For the oil tank of a tracked robot, please design the piece that forms its front, roof and rear. Floor and two side walls are separate sheets, welded to it. 150 a year.

Measure x from the tank's front, y from its inner side, z from the floor's top. The tank is 380 long and 193 wide.

- Return filter: its weld ring, 138 mm outside, sits on the roof at x = 175, y = 117, z = 248. The filter body hangs through it.
- A body bow rests on the roof at x = 90, z = 248.
- Breather: a 26 mm hole at x = 330, y = 97.
- Sight glass: a 26 mm hole in the front at y = 107, z = 212. Oil is filled to there.

The robot climbs 30° ramps nose up, and no oil may reach the breather. Behind x = 250 there is room up to z = 335. Pressure stays below 0.1 bar.

The slope decides the roof. Nose up at 30°, the oil under the breather stands 140 mm × tan 30° = 81 mm above the sight glass, at about z = 293. A flat roof at 248 would be flooded. So the roof rises between x = 258 and 295 to z = 327, which leaves some 30 mm of air under the breather. In front it stays at 248 for the filter and the bow.

Front, roof, slope and rear are one strip of 3.04 mm mild steel with four bends of 5 mm inside radius. That leaves no weld across the roof. Besides the fittings, only the edges to floor and side walls must be made tight.

All holes are cut by laser in the flat. The filter's opening is 124 mm, which gives its ring a 7 mm lap all round to rest on while it is welded.

The model, in CadQuery:

```python
"""Tank hood, in the machine's coordinates: X toward the rear, Y toward the right, Z up.

The tank's front is at X = 150, its inner side at Y = -165 and the floor's top at Z = 332.8; the brief's y runs toward -Y.
"""

import math
import cadquery as cq

T3 = 3.04
T5 = 4.76
BEND_R = 5  # inside radius
BODY_HEIGHT = 854
DECK_Z = 325
SHELF_Z = DECK_Z + T5
BOX_X, BOX_Y, BOX_HEIGHT = (150, 530), (165, 358), 248  # the tank's x, y and height; it lies on the machine's left, where Y is negative
BOX_Z = SHELF_Z + T3
BOX_TOP = BOX_Z + BOX_HEIGHT
TANK_DOME = [(408, BOX_TOP), (445, 660)]  # the roof rises between these to an air space under the breather: x, z
FILTER_AT = (325, 282)
FILLER_AT = (480, 262)
SIGHT_AT = (-272, 545)


def edges_at(body, corners):
    """The edges along Y that pass through the given x, z corners."""
    return body.edges("|Y").filter(
        lambda e: any(math.hypot(e.Center().x - x, e.Center().z - z) < 0.01 for x, z in corners)
    )


(x0, x1), (y0, y1) = BOX_X, BOX_Y
(foot_x, foot_z), (crest_x, crest_z) = TANK_DOME
slope = math.atan2(crest_z - foot_z, crest_x - foot_x)
shift = T3 * math.tan(slope / 2)  # the dome's inside corners lie this much further back

# Corners of the sheet's two sides, from the rear over the roof to the front
outside = [(x1, crest_z), (crest_x, crest_z), (foot_x, foot_z), (x0, BOX_TOP)]
inside = [
    (x1 - T3, crest_z - T3),
    (crest_x + shift, crest_z - T3),
    (foot_x + shift, foot_z - T3),
    (x0 + T3, BOX_TOP - T3),
]

hood = (
    cq.Workplane("XZ", origin=(0, -y0, 0))
    .polyline(
        [(x1, BOX_Z), *outside, (x0, BOX_Z), (x0 + T3, BOX_Z), *inside[::-1], (x1 - T3, BOX_Z)]
    )
    .close()
    .extrude(y1 - y0)
)

# The bend at the dome's foot turns the other way
hood = edges_at(hood, [inside[0], inside[1], outside[2], inside[3]]).fillet(BEND_R)
hood = edges_at(hood, [outside[0], outside[1], inside[2], outside[3]]).fillet(BEND_R + T3)

# Filter and filler openings in the roof
for (x, y), d in ((FILTER_AT, 124), (FILLER_AT, 26)):
    hood = hood.cut(
        cq.Workplane("XY", origin=(x, -y, BOX_TOP - T3))
        .circle(d / 2)
        .extrude(BODY_HEIGHT - BOX_TOP + T3)
    )

# Sight hole in the front
hood = hood.cut(
    cq.Workplane("YZ", origin=(x0, *SIGHT_AT)).circle(26 / 2).extrude(T3)
)

result = hood
```
